The end walls of a water tank are 3 mm sheet of 304 and would bulge, so each gets one horizontal rib outside.

An end wall is 1,130 mm wide. The tank's floor holds it at 711 mm above the hall floor and the deck at 1,852 mm; water stands to 1,780 mm. The rib's centre is at 1,225 mm. At both corners it meets ribs on the side walls at the same height, which stand out 40 mm and end in a 45° mitre. On the front wall, two uprights end on the rib's top at 1,245 mm, 250 mm to the left and 515 mm to the right of the middle. They are held by the wall above.

At the rib the water presses with 0.0054 MPa, and the rib takes a strip of about 570 mm: 3.1 N per mm of length. Splashes of treated water are normal. Two per tank make 40 a year.

With its centre at 1,225 mm and its top at 1,245 mm, the rib is 40 mm high, and the side ribs set the same depth. Square tube of 40 × 40 × 3 mm fits both. It is 304, to be welded to the wall and left unpainted.

Taken as a beam that only rests at the corners, it carries 3.1 · 1,130²/8 = 495,000 N mm. The tube's section modulus is about 4,660 mm³, so the stress is 106 MPa, against a yield of about 210.

Both ends are sawn at 45°. The side on the wall is 1,130 mm long and the outer side 1,210 mm, so the mitres meet those of the side ribs. The belt then runs on round the corner, and the tube has no open end there to collect water. Before welding, sawing is the only operation.

The part in OpenSCAD (millimetres):

```openscad
// End belt rib.

$fn = 96;

TANK_W = 1130;
RIB_WALL = 3;
RIB = 40;

length = TANK_W;
eps = 0.1;

module rect(w, h, r) {
    offset(r = r)
        square([w - 2 * r, h - 2 * r], center = true);
}

// A square tube along X, centred on the origin.
module box_tube(w, h, wall, len) {
    rotate([90, 0, 90])
        linear_extrude(height = len, center = true)
            difference() {
                rect(w, h, 2 * wall);
                rect(w - 2 * wall, h - 2 * wall, wall);
            }
}

// The 45 degree mitres at both ends, longest at the -Y face.
module mitres() {
    low = length / 2 + RIB + eps;
    high = length / 2 - eps;
    linear_extrude(height = 2 * RIB, center = true)
        polygon([
            [-low, -RIB / 2 - eps],
            [low, -RIB / 2 - eps],
            [high, RIB / 2 + eps],
            [-high, RIB / 2 + eps]
        ]);
}

intersection() {
    box_tube(RIB, RIB, RIB_WALL, length + 2 * RIB + 2);
    mitres();
}
```
